The cover closes the rear of a robot joint over its drive board and takes the heat of six transistors, indoors. From the bearing plate on which it seats, the main housing's 50 mm bore ends 2 mm back; a 47 mm board, notched to a 4 mm radius round each of the cover's three screws, beyond x = 11 kept within y = ±15.5 and beyond x = 16 only a 19 mm wide tongue that ends at x = 23, its corners rounded to 2.7 mm, has its underside 13.6 mm back, with transistors 0.9 mm high beneath it, centred at x = -4.5, y = -10.3 and cooled through a 13 x 9.5 x 2 mm silicone pad that wants 0.4 mm of squeeze; and the plate has M2.5 threads on a 45 mm circle at 60°, 180° and 300°. Toward +x, two cable sockets between y = -9.4 and 9 must stay open, and a plastic cable box seats on a plane at x = 22 with two M3 screws at y = ±12.5, 7.5 mm back. It may be 65 mm across and 25 mm deep; yearly need is 1,500.

Heat has to leave through the floor, so this is aluminium: 6061-T6, turned outside to 53 mm, with the pocket milled and the whole black anodised. A casting tool wouldn't pay at 1,500 a year.

The pocket leaves a 1.5 mm floor and 0.5 mm round the board. Under the transistors a low pad seat rises 0.4 mm from the floor, which leaves 1.6 mm for the 2 mm pad. A rim 0.5 mm high keeps the pad in place.

Solid lobes stand in the pocket for the three long cover screws. They run up to the bearing plate, so the screws clamp metal and don't bend the floor. Their heads sink in 5.3 mm counterbores, 3 mm deep. The side is milled flat at x = 22 for the cable box, with a 20 mm window for the sockets and an M3 thread on each side. Pocket corners of 3.2 mm radius suit a stout cutter. A shallow panel is milled in the outside.

The part in FreeCAD (millimetres):

```python
"""Rear cover, with its outer face on z = 0 and its open side up; the bearing plate on which it seats is at z = 18."""

import FreeCAD as App
import Part
from FreeCAD import Vector
from math import cos, radians, sin, sqrt

COVER_D = 53
COVER_Z = 16
EDGE, LEAD = 0.2, 0.3  # broken edge, lead-in
GLUE = 0.05
SEAM = 0.2
FLANGE_CHAMFER = 0.5
PANEL_W, PANEL_R, PANEL_Z, LABEL_ANGLE = 11.5, 25.3, 1.2, 280
PANEL_CORNER = 1.5  # left by the cutter
BOX_X0 = 22
BOX_SCREW_Y = 12.5
BOX_SCREW_Z = 10.5
COVER_ANGLES, COVER_SCREW_R, COVER_HEAD_DEPTH = (60, 180, 300), 22.5, 3
CLEARANCE = {2: 2.2, 2.5: 2.9, 3: 3.4}
COVER_COUNTERBORE = 5.3
REAR_PLATE_D = 50
REAR_PLATE_Z = 18
BOARD_D = 47
BOARD_T = 1.6
BOARD_GAP = 0.5
STANDOFF_L = 12
BOARD_TOP_Z = REAR_PLATE_Z - STANDOFF_L
BOARD_Z = BOARD_TOP_Z - BOARD_T
FET_H = 0.9
FET_X, FET_Y = (-8.8, -4.5, -0.2), (-13, -7.6)  # three half bridges; high side, low side
PAD_T, PAD_SQUEEZE, PAD_SIZE, PAD_CORNER, PAD_RIM, PAD_SUNK = 2, 0.4, (13, 9.5), 2, 1.2, 0.5
PAD_AT = (FET_X[1], sum(FET_Y) / 2)
PAD_Z = BOARD_Z - FET_H - PAD_T + PAD_SQUEEZE
COVER_FLOOR, LOBE_R, LOBE_X, WINDOW_W, POCKET_CORNER = 1.5, 3.5, 16.5, 20, 3.2


def polar(r, angle):
    return r * cos(radians(angle)), r * sin(radians(angle))


def spots(r, angles, z=0):
    return [Vector(*polar(r, a), z) for a in angles]


def radial(r, angle, z):
    """A placement on the side of a round piece, looking outward, with its x axis up."""
    up, out = Vector(0, 0, 1), Vector(*polar(1, angle), 0)
    return App.Placement(Vector(*polar(r, angle), z), App.Rotation(up, out.cross(up), out, "ZXY"))


def rounded_block(length, width, height, r, corner):
    """A box with its four upright edges rounded."""
    box = Part.makeBox(length, width, height, corner)
    return box.makeFillet(r, [e for e in box.Edges if e.BoundBox.ZLength > height / 2])


def pad_block(margin, z, height):
    """The outline of the heat pad, grown by a margin."""
    length, width = (size + 2 * margin for size in PAD_SIZE)
    corner = Vector(PAD_AT[0] - length / 2, PAD_AT[1] - width / 2, z)
    return rounded_block(length, width, height, PAD_CORNER + margin, corner)


def bend(centre, start, end):
    """The shorter arc about a centre."""
    middle = (start + end) * 0.5 - centre
    middle.normalize()
    return Part.Arc(start, centre + middle * (start - centre).Length, end).toShape()


def pocket_outline():
    """The rear cover's pocket: round, with lobes for the three screws and a window toward the side box."""
    x, y = polar(COVER_SCREW_R, COVER_ANGLES[0])
    r = BOARD_D / 2 + BOARD_GAP
    inner = r - POCKET_CORNER
    reach = LOBE_R + POCKET_CORNER
    side, top = x - LOBE_R, y - LOBE_R
    window = WINDOW_W / 2

    # centres of the corners where the round wall meets the lobes
    cx = side - POCKET_CORNER
    upper = Vector(cx, sqrt(inner**2 - cx**2), 0)
    cx = (reach**2 - inner**2 - COVER_SCREW_R**2) / (2 * COVER_SCREW_R)
    rear = Vector(cx, sqrt(inner**2 - cx**2), 0)
    lobe = Vector(-COVER_SCREW_R, 0, 0)

    # half of the outline, from the window to the rear lobe, as (end, centre of the arc)
    start = Vector(BOX_X0 + POCKET_CORNER, window, 0)
    path = [
        (Vector(LOBE_X + BOARD_GAP, window, 0), None),
        (Vector(LOBE_X, window + BOARD_GAP, 0), Vector(LOBE_X + BOARD_GAP, window + BOARD_GAP, 0)),
        (Vector(LOBE_X, top - POCKET_CORNER, 0), None),
        (Vector(LOBE_X - POCKET_CORNER, top, 0), Vector(LOBE_X - POCKET_CORNER, top - POCKET_CORNER, 0)),
        (Vector(x, top, 0), None),
        (Vector(side, y, 0), Vector(x, y, 0)),
        (Vector(side, upper.y, 0), None),
        (upper * (r / inner), upper),
        (rear * (r / inner), Vector(0, 0, 0)),
        (lobe + (rear - lobe) * (LOBE_R / reach), rear),
    ]
    half, point = [], start
    for end, centre in path:
        half.append(bend(centre, point, end) if centre is not None else Part.LineSegment(point, end).toShape())
        point = end

    rear_lobe = bend(lobe, point, Vector(point.x, -point.y, 0))
    other_half = [e.mirror(Vector(0, 0, 0), Vector(0, 1, 0)) for e in reversed(half)]
    closing = Part.LineSegment(Vector(start.x, -start.y, 0), start).toShape()
    return Part.Face(Part.Wire(half + [rear_lobe] + other_half + [closing]))


flange_r, flange_z = COVER_D / 2, COVER_Z - SEAM
spigot_r = (REAR_PLATE_D - GLUE) / 2
section = [
    (0, 0),
    (flange_r - FLANGE_CHAMFER, 0),
    (flange_r, FLANGE_CHAMFER),
    (flange_r, flange_z - EDGE),
    (flange_r - EDGE, flange_z),
    (spigot_r, flange_z),
    (spigot_r, REAR_PLATE_Z - LEAD),
    (spigot_r - LEAD, REAR_PLATE_Z),
    (0, REAR_PLATE_Z),
    (0, 0),
]
profile = Part.Face(Part.makePolygon([Vector(r, 0, z) for r, z in section]))
cover = profile.revolve(Vector(0, 0, 0), Vector(0, 0, 1), 360)

pocket = pocket_outline().extrude(Vector(0, 0, REAR_PLATE_Z))
cover = cover.cut(pocket.translated(Vector(0, 0, COVER_FLOOR)))

# takes the transistors' heat
cover = cover.fuse(pad_block(PAD_RIM, COVER_FLOOR, PAD_Z + PAD_SUNK - COVER_FLOOR)).removeSplitter()
cover = cover.cut(pad_block(EDGE, PAD_Z, PAD_SUNK))

# seat of the side box
cover = cover.cut(Part.makeBox(COVER_D, 2 * COVER_D, COVER_D, Vector(BOX_X0, -COVER_D, -1)))

# shallow panel
panel = rounded_block(REAR_PLATE_Z, PANEL_W, COVER_D / 2 - PANEL_R + 1, PANEL_CORNER, Vector(0, -PANEL_W / 2, 0))
cover = cover.cut(panel.transformed(radial(PANEL_R, LABEL_ANGLE, PANEL_Z).toMatrix()))

for p in spots(COVER_SCREW_R, COVER_ANGLES):
    cover = cover.cut(Part.makeCylinder(COVER_COUNTERBORE / 2, COVER_HEAD_DEPTH, p))
    cover = cover.cut(Part.makeCylinder(CLEARANCE[2.5] / 2, REAR_PLATE_Z + 1, p))

for y in (-BOX_SCREW_Y, BOX_SCREW_Y):
    depth = BOX_X0 - LOBE_X + POCKET_CORNER / 2
    cover = cover.cut(Part.makeCylinder(3 / 2, depth, Vector(BOX_X0, y, BOX_SCREW_Z), Vector(-1, 0, 0)))

result = cover.removeSplitter()
Part.show(result)
```
